The third foot of a survey drone is the tip of a fin under its tail. The fin is hollow, formed in two halves, and too narrow to stand on turf. Design the shoe for it.

Datum: the front corner of the fin's foot, lengths rearward, heights from the ground.
- Fin's foot: at height 3 mm, from 0 to 64, 7 thick at most, rounded in front. Its leading edge slopes forward to -13 at height 12.
- A pusher propeller turns behind 106, with its tip 6.5 above the ground. The tail must not sink or rock back into it.
- Load: 62 N down in a hard landing, on grass or gravel.
- The shoe must also hold the fin's two halves together.
- 200 a year.

On its own edge the fin would press on the ground with well over 100 kPa. A sole 96 x 22 mm with round ends spreads 62 N over 1,800 mm², about 35 kPa, which turf can bear. It runs from -11 to 85, so most of the overhang is behind the fin, where a sinking tail would drop the propeller, and it still ends 21 mm ahead of the blades.

The sole fills the 3 mm under the fin, and a 1 mm chamfer round its lower edge lets it slide over grass. Above it a socket 12 mm wide rises to height 8 and clasps both halves; its pocket follows the fin with 0.12 mm for adhesive. Beside the fin's thickest part the socket's flanks are about 2.3 mm thick.

The fitted pocket suits sintering in PA12, which is tough and needs no tool.

The part in CadQuery (millimetres):

```python
"""Skid. A broad shoe; its socket clasps both halves of the ventral fin, and its heel guards the pusher.

x = 0 is the middle of the sole, 37 behind the brief's datum, and z = 0 is the ground.
SHOE_X and KEEL count x from the aircraft's nose, where the datum lies at 1320.
"""

import math
import cadquery as cq

SKID, SHOE, SHOE_X, SHOE_CUP = 3, (96, 22), 1357, (12, 8)  # the shoe under the ventral fin: sole, plan, place and socket
KEEL = [  # the ventral fin, which is the third foot
    (SKID, 1320, 1384, 7), (20, 1295, 1380, 7.5), (48, 1256, 1372, 8), (81, 1201, 1355, 9), (109, 1142, 1342, 10),
    (132, 1072, 1336, 11), (152, 990, 1343, 12), (170, 900, 1356, 12), (186, 830, 1368, 12)]


def between(rows, x):
    """The row at x, on curves that pass through the given rows and never overshoot them."""
    us = [r[0] for r in rows]
    k = min(max(sum(u <= x for u in us) - 1, 0), len(rows) - 2)
    h = us[k + 1] - us[k]
    t, row = (x - us[k]) / h, [x]
    for i in range(1, len(rows[0])):
        before, here, after = ((rows[j + 1][i] - rows[j][i]) / (us[j + 1] - us[j]) for j in (max(k - 1, 0), k, min(k + 1, len(rows) - 2)))
        p, q = (2 * a * here / (a + here) if a * here > 0 else 0 for a in (before, after))
        row.append((1 + 2 * t) * (1 - t) ** 2 * rows[k][i] + t * t * (3 - 2 * t) * rows[k + 1][i] + h * t * (1 - t) * ((1 - t) * p - t * q))
    return row


def steps(a, b, count):
    return [a + (b - a) * (k / (count - 1)) for k in range(count)]


def stations(rows, first, last, count):
    """Places for a loft's sections, at even steps along its outline."""
    fine = [between(rows, x) for x in steps(first, last, 400)]
    run = [0]
    for a, b in zip(fine, fine[1:]):
        run.append(run[-1] + math.dist(a[:3], b[:3]))
    along = list(zip(run, (r[0] for r in fine)))
    return [first, *(between(along, s)[1] for s in steps(0, run[-1], count)[1:-1]), last]


def arch(points):
    """A spline through the points, closed by a straight line."""
    points = [cq.Vector(*p) for p in points]
    curve = cq.Edge.makeSpline(points, parameters=list(range(len(points))))
    return cq.Wire.assembleEdges([curve, cq.Edge.makeLine(points[-1], points[0])])


def foil(s, thick, edge):
    """Half the thickness of a four-digit aerofoil at the fraction s of its chord."""
    return 5 * (thick - 0.3 * edge) * (0.2969 * math.sqrt(s) - 0.126 * s - 0.3516 * s ** 2 + 0.2843 * s ** 3 - 0.1036 * s ** 4) + edge * s / 2


def foil_points(front, rear, thick, edge):
    """(x, height) from the trailing edge over the nose and back."""
    points = []
    for u in steps(1, -1, 25):
        s = 0.6 * (1 - math.cos(u * math.pi / 2)) + 0.4 * u * u
        half = foil(s, thick, edge)
        points.append((front + s * (rear - front), -half if u < 0 else half))
    return points


def fin(rows, depth=0):
    """An upright fin, or its room."""
    sections = []
    for z in stations(rows, rows[0][0] + 1.33 * depth, rows[-1][0], 16):
        _, front, rear, thick = between(rows, z)
        sweep = math.hypot(1, between(rows, z + 0.5)[1] - between(rows, z - 0.5)[1])
        points = foil_points(front + 1.3 * depth * sweep, rear - 1.2 * depth, thick - 2 * depth, edge=3 - 2 * depth)
        sections.append(arch([(x, h, z) for x, h in points]))
    return cq.Solid.makeLoft(sections)


socket = (
    cq.Workplane("XY", origin=(0, 0, SKID))
    .slot2D(SHOE[0] - 2, SHOE_CUP[0])
    .extrude(SHOE_CUP[1] - SKID)
)

skid = (
    cq.Workplane("XY")
    .slot2D(*SHOE)
    .extrude(SKID)
    .faces("<Z").edges().chamfer(1)
    .union(socket)
    .cut(fin(KEEL, -0.12).moved(cq.Location((-SHOE_X, 0, 0))))
)

result = skid
```
